A robot's tool flange must hold a gripper well off to one side. This part bridges the two.

Datum: flange centre on its face; x away from the flange, z up.

- Flange: ISO 9409-1-50-4-M6, with a separate centring piece whose 25 mm step enters this part, and a 6 mm pin.
- Gripper: centre at x = 573, y = -213, its mounting plane at z = -42, turned 30° from x towards -y. Its body, 36 mm in that direction, 64 across it and 50 high, stands above that plane. A plate, 96 x 90 mm likewise, carries it on four M4 screws.
- A 3 mm lead and a 4 mm air hose run inside from end to end, with M12 bulkhead fittings on top near the flange and at the tip.
- Beam and gripper enter a press: nothing higher than 140 mm above the mounting plane.
- Load 5 kg at the gripper, turning at 180°/s.
- 12 a year.

The beam is a thin shell, open below: 76 mm wide, 120 high, with 4 mm walls. It runs 150 mm straight, bends 30° on a 200 mm radius and runs on into a 96 x 86 mm box round the gripper.

Sand casting in A356 suits twelve a year. With the open side down and 1.3° of draft, one core forms the inside, and lead and hose are simply laid in later. Bosses along the rim take M4 threads for cover and gripper plate.

The root wall is 12 mm thick, machined on both faces so that flange and screw heads sit flat.

Bending hardly matters: 5 kg sags it by about 0.03 mm. Twist does. The 213 mm offset puts 5 x 9.81 x 0.213 = 10.4 N m on an open section, which drops the gripper by up to about 2 mm if neither the root wall nor the screwed-on cover keeps the section from warping. That must be tested.

The part in CadQuery (millimetres):

```python
"""Tool beam. z = 0 is its open underside, 42 below the flange's centre."""

import math
import cadquery as cq

CLEAR = {3: 3.4, 4: 4.5, 5: 5.5, 6: 6.6, 8: 9, 10: 11, 12: 13.5}  # ISO 273, medium
BOTH = (-1, 1)
SENSOR_D = 12
STOCK = 2.5
TOOL_PCD = 50
TOOL_PIN = 6
PILOT_STEP = 25
BEAM_W, BEAM_H, BEAM_WALL, BEAM_ROOT, BEAM_R, BEAM_BEND, BEAM_TAIL, BEAM_BELOW, BEAM_ROOT_T = 76, 120, 4, 150, 200, 30, 325, 42, 12
BLOCK_L, BLOCK_W, BLOCK_H = 96, 86, 104


def bent(angle):
    """The beam's frame, that far round its bend."""
    return cq.Location((BEAM_ROOT, -BEAM_R, 0), (0, 0, 1), -angle) * cq.Location((0, BEAM_R, 0))


BEAM_BENT = bent(BEAM_BEND)  # where the bend ends
BLOCK = BEAM_BENT * cq.Location((BEAM_TAIL + BLOCK_L / 2, 0, 0))
BEAM_BOSSES = [frame * cq.Location((0, v * (BEAM_W / 2 - 8), 0)) for frame in (cq.Location((BEAM_ROOT - 40, 0, 0)), BEAM_BENT * cq.Location((BEAM_TAIL - 40, 0, 0))) for v in BOTH]
BLOCK_BOSSES = [BLOCK * cq.Location((u * (BLOCK_L / 2 - 8), v * (BLOCK_W / 2 - 8), 0)) for u in BOTH for v in BOTH]
DRAFT = math.tan(math.radians(1.3))


def beam_plan(z, half, start, end):
    """The beam's outline at that height, from start along its root to end along its tail."""
    spot = lambda frame, x, y: (frame * cq.Location((x, y, 0))).toTuple()[0][:2]
    middle = bent(BEAM_BEND / 2)
    return (
        cq.Workplane("XY", origin=(0, 0, z))
        .moveTo(start, -half)
        .lineTo(BEAM_ROOT, -half)
        .threePointArc(spot(middle, 0, -half), spot(BEAM_BENT, 0, -half))
        .lineTo(*spot(BEAM_BENT, end, -half))
        .lineTo(*spot(BEAM_BENT, end, half))
        .lineTo(*spot(BEAM_BENT, 0, half))
        .threePointArc(spot(middle, 0, half), (BEAM_ROOT, half))
        .lineTo(start, half)
        .close()
        .val()
    )


def block_plan(z, wall):
    """The end block's outline at that height, in its own frame."""
    return (
        cq.Sketch()
        .rect(BLOCK_L - 2 * (wall + DRAFT * z), BLOCK_W - 2 * (wall + DRAFT * z))
        .vertices()
        .fillet(10 - wall - DRAFT * z)
        .moved(cq.Location((0, 0, z)))
    )


def beam_body(wall, root):
    """Beam and end block, less wall; both are open below, where the mould parts."""
    low, top, block_top = -STOCK, BEAM_H - wall, BLOCK_H - wall
    plans = [beam_plan(z, BEAM_W / 2 - wall - DRAFT * z, root + DRAFT * z, BEAM_TAIL + 16 - wall - DRAFT * z) for z in (low, top)]
    beam = cq.Workplane(obj=cq.Solid.makeLoft(plans, True)).faces(">Z").edges().fillet(7 - wall)
    block = (
        cq.Workplane("XY")
        .placeSketch(block_plan(low, wall), block_plan(block_top, wall))
        .loft(ruled=True)
        .faces(">Z")
        .edges()
        .fillet(7 - wall)
    )
    return cq.Workplane(obj=block.val().moved(BLOCK)).union(beam)


BEAM_FLAT_H, BEAM_FLAT_W, BEAM_CUTTER = 77, 64, 15.875  # the machined faces of the root wall

bosses = (
    cq.Workplane("XY", origin=(0, 0, -STOCK))
    .pushPoints(BEAM_BOSSES + BLOCK_BOSSES)
    .box(10, 11, 15 + STOCK, centered=(True, True, False))
)
room = beam_body(BEAM_WALL, BEAM_ROOT_T + STOCK).cut(bosses)

underside = cq.Workplane("XY", origin=(0, 0, -10)).box(2000, 1000, 10, centered=(True, True, False))
root_face = cq.Workplane("XY", origin=(-5, 0, 0)).box(10, 2 * BEAM_W, BEAM_FLAT_H, centered=(True, True, False))
root_slot = (
    cq.Workplane("XY", origin=(BEAM_ROOT_T + BEAM_CUTTER / 2, 0, 0))
    .slot2D(BEAM_FLAT_W, BEAM_CUTTER, 90)
    .extrude(BEAM_FLAT_H)
)

# pilot, screws and pin of the tool flange
flange_holes = (
    cq.Workplane("YZ", origin=(0, 0, BEAM_BELOW))
    .circle(PILOT_STEP / 2)
    .polarArray(TOOL_PCD / 2, 45, 360, 4)
    .circle(CLEAR[6] / 2)
    .pushPoints([(0, TOOL_PCD / 2)])
    .circle(TOOL_PIN / 2)
    .extrude(BEAM_ROOT_T)
)

# tapped M4 for the beam's cover and the gripper plate
tapped_holes = cq.Workplane("XY").pushPoints(BEAM_BOSSES + BLOCK_BOSSES).circle(4 / 2).extrude(12)

tip_fitting = (
    cq.Workplane(cq.Plane(BLOCK * cq.Location((BLOCK_L / 2, 0, 57), (0, 1, 0), 90)))
    .circle(SENSOR_D / 2)
    .extrude(-(BEAM_WALL + 3))
)
beam_fitting = cq.Workplane("XY", origin=(45, 0, BEAM_H + 1)).circle(SENSOR_D / 2).extrude(-(BEAM_WALL + 3))

result = (
    beam_body(0, -3.5)
    .cut(room)
    .cut(underside)
    .cut(root_face)
    .cut(root_slot)
    .cut(flange_holes)
    .cut(tapped_holes)
    .cut(tip_fitting)
    .cut(beam_fitting)
)
```
